Four fingers in one piece, closing on a fixed thumb: that is the job. One design serves both hands, 40 a year.

Origin in the middle of the knuckle axis, which is y; the wrist lies toward +z, the thumb toward −x; mm.

- The palm's knuckle is 26.4 in diameter and 43 wide. A servo of 20 diameter passes through it, and is pushed in from +y.
- At −y its output turns the fingers: 16 diameter with flats 12 apart, ending at y = −28, with an M3 thread in the end. At +y its fixed case reaches y = 31.
- Its flat lead needs a way of 5 × 1.4 along the case, 21° from +z toward −x.
- Travel: 42° open, 20° shut. Torque: 1 N m, peak 2.
- These axes turn with the fingers. With the fingers 5° open, the thumb's rubber face is centred on x = −41.9, z = −32.2 and looks toward +x, 25° downward. The fingers' own rubber pad, 28 × 48 × 2, must then be parallel to it, 26 away.

Curved fingers, two ears and a keyed hole in one piece, forty times a year: I print it in ABS, then sand and paint it.

The ears stand 44 mm apart, so each clears the palm's knuckle by 0.5 mm. The one at −y has a slot 12.2 mm wide for the output's flats, which take the torque. An M3 screw through the remaining 3 mm only holds it on. The other ear runs on the servo's case in a 20.5 mm bore, so the fingers are carried on both sides. That bore has the groove for the lead.

The pad's place follows from the thumb: 26 mm of gap and 2 mm of rubber put its flat at x = −16.5, z = −44. That is 47 mm from the axis, so 1 N m presses with 21 N. The pad is glued to that flat.

The fingers bend toward the thumb and end 80 mm from the knuckle.

The model, in CadQuery:

```python
"""Finger block. Four fingers as one; the knuckle is the y axis. One ear is keyed and screwed to the servo's output, the other runs on its case."""

import math
import cadquery as cq


def sin(degrees):
    return math.sin(math.radians(degrees))


def cos(degrees):
    return math.cos(math.radians(degrees))


FINGER = 80
FINGER_ROWS = ((-FINGER + 6, -32, -17, -22, 22, 3.4, 3.4), (-56, -22, -3, -28, 28, 3.4, 3.4), (-32, -11, 10, -32, 32, 3.4, 3.4),
               (-12, -11, 13, -33, 33, 3.6, 3.6), (0, -13, 13, -33, 33, 4, 4))
CLEAR = {2.5: 2.9, 3: 3.4, 4: 4.5, 5: 5.5, 6: 6.6, 8: 9}  # ISO 273 medium
SUNK_HEAD = 2.24
GRIP_MOTOR = 20
FINGER_EAR = 22
PADS = {"Finger pad": (28, 48), "Thumb pad": (26, 12)}
GRIP_HUB, GRIP_KEY, GRIP_END = 16, 12, -28  # its output: diameter, width across flats, end face
GRIP_LEAD = (5, 1.4)
GRIP_WAY_ANGLE = 21
HALF_TURN = [(cos(t), sin(t)) for t in range(181)]


def between(rows, count):
    """Rows at even steps along the outline, on curves that pass through the given rows and never overshoot them."""
    steps = [math.hypot(b[0] - a[0], max(abs(v - u) for u, v in zip(a[1:5], b[1:5]))) for a, b in zip(rows, rows[1:])]
    rates = [[(v - u) / h for u, v in zip(a, b)] for a, b, h in zip(rows, rows[1:], steps)]
    slopes = [rates[0], *([2 * p * q / (p + q) if p * q > 0 else 0 for p, q in zip(a, b)] for a, b in zip(rates, rates[1:])), rates[-1]]
    out = []
    for i in range(count):
        s, k = i * sum(steps) / (count - 1), 0
        while k < len(steps) - 1 and s > steps[k]:
            s, k = s - steps[k], k + 1
        t, h = s / steps[k], steps[k]
        out.append([(1 + 2 * t) * (1 - t) ** 2 * a + t * (1 - t) ** 2 * h * p + t * t * (3 - 2 * t) * b + t * t * (t - 1) * h * q
                    for a, b, p, q in zip(rows[k], rows[k + 1], slopes[k], slopes[k + 1])])
    return out


def arch(row, side, spots=10):
    """Evenly spaced points on the front (side -1) or back (+1) of a section, from one end to the other."""
    z, x0, x1, front, back, n_front, n_back = row
    mid, half = (front + back) / 2, (x1 - x0) / 2
    deep, n = (front - mid, n_front) if side < 0 else (back - mid, n_back)
    fine = []
    for c, s in HALF_TURN:
        r = (abs(c) ** n + abs(s) ** n) ** (-1 / n)
        fine.append((x0 + half + half * c * r, mid + deep * s * r))
    run = [0]
    for a, b in zip(fine, fine[1:]):
        run.append(run[-1] + math.dist(a, b))
    points = [fine[0]]
    for k in range(1, spots):
        s = run[-1] * k / spots
        i = sum(d <= s for d in run) - 1
        t = (s - run[i]) / (run[i + 1] - run[i])
        points.append(tuple(u + (v - u) * t for u, v in zip(fine[i], fine[i + 1])))
    points.append(fine[-1])
    return [(x, y, z) for x, y in points]


def skin(rows, bottom, count):
    """A smooth solid along z through the rows. bottom: (depth, fullness in x, in y) of a dome."""
    grid = []
    for row in between(rows, count):
        back, front = arch(row, 1), arch(row, -1)
        grid.append(back[3:-1] + front[:0:-1] + back[:3])
    rim = grid[0]
    cx, cy, cz = (sum(values) / len(rim) for values in zip(*rim))
    depth, nx, ny = bottom
    cap = []
    for u in (sin(a) for a in (14, 28, 42, 55, 67, 77, 85)):
        fx, fy = (1 - u ** nx) ** (1 / nx), (1 - u ** ny) ** (1 / ny)
        cap.append([(cx + (x - cx) * fx, cy + (y - cy) * fy, cz - depth * u) for x, y, z in rim])
    wires = []
    for ring in cap[::-1] + grid:
        edge = cq.Edge.makeSpline([cq.Vector(*p) for p in ring], periodic=True, parameters=list(range(len(ring) + 1)))
        wires.append(cq.Wire.assembleEdges([edge]))
    return cq.Workplane(obj=cq.Solid.makeLoft(wires))


OUT = 0.2  # a cutter starts this far outside its face
FINGER_PAD_AT = cq.Plane(origin=(-16.5, 0, -44), xDir=(cos(65), 0, sin(65)), normal=(-sin(65), 0, cos(65)))


def pad_outline(piece, grow=0):
    width, height = PADS[piece]
    return cq.Sketch().rect(width + 2 * grow, height + 2 * grow).vertices().fillet(4 + grow)


def pad_land(body, piece, place):
    """The flat that a pad is glued to."""
    land = cq.Workplane(place).placeSketch(pad_outline(piece, 0.3)).extrude(-4)
    room = cq.Workplane(place).placeSketch(pad_outline(piece, 4)).extrude(8)
    return body.union(land).cut(room)


def lead_groove():
    """The servo's lead is threaded up to the wrist first, and lies in this groove while the servo slides in."""
    width, depth = GRIP_LEAD
    return (
        cq.Workplane("XY")
        .box(width, 40, GRIP_MOTOR / 2 + depth, centered=(True, False, False))
        .rotate((0, 0, 0), (0, 1, 0), -GRIP_WAY_ANGLE)  # from the knuckle toward the wrist
    )


def countersunk(place, m, depth, out):
    """Clearance hole for an ISO 10642 screw, whose head ends at the place; out clears a curved skin above it."""
    head, r = SUNK_HEAD * m / 2, CLEAR[m] / 2
    return (
        cq.Workplane(place)
        .polyline([(0, out + 1), (head + 0.1, out + 1), (head + 0.1, 0.1),
                   (r, r - head), (r, -depth - OUT), (0, -depth - OUT)])
        .close()
        .revolve(360, (0, 0, 0), (0, 1, 0))
    )


# the local y of this plane points out of the ear
FINGER_SCREW = cq.Plane(origin=(0, GRIP_END - 3, 0), xDir=(1, 0, 0), normal=(0, 0, -1))

finger = skin(FINGER_ROWS, bottom=(6, 2, 3), count=10)
finger = finger.union(cq.Workplane("XZ").circle(26.6 / 2).extrude(31, both=True))

# room for the servo between the ears
finger = finger.cut(cq.Workplane("XZ").circle(28 / 2).extrude(FINGER_EAR, both=True))
finger = finger.cut(
    cq.Workplane("XZ")
    .polyline([(-30, -13), (-3, -13), (0, -5), (30, -22), (30, 20), (-30, 20)])
    .close()
    .extrude(FINGER_EAR, both=True)
)

# the servo's case in one ear, its keyed output in the other
case = cq.Workplane("XZ").circle((GRIP_MOTOR + 0.5) / 2).extrude(-40)
hub = (
    cq.Workplane("XZ")
    .circle((GRIP_HUB + 0.3) / 2)
    .extrude(-GRIP_END)
    .intersect(cq.Workplane("XZ").rect(GRIP_KEY + 0.2, 40).extrude(40))
)
finger = finger.cut(case).cut(hub)
finger = finger.cut(lead_groove())

finger = pad_land(finger, "Finger pad", FINGER_PAD_AT)
finger = finger.cut(countersunk(FINGER_SCREW, 3, 3, out=2))

result = finger
```
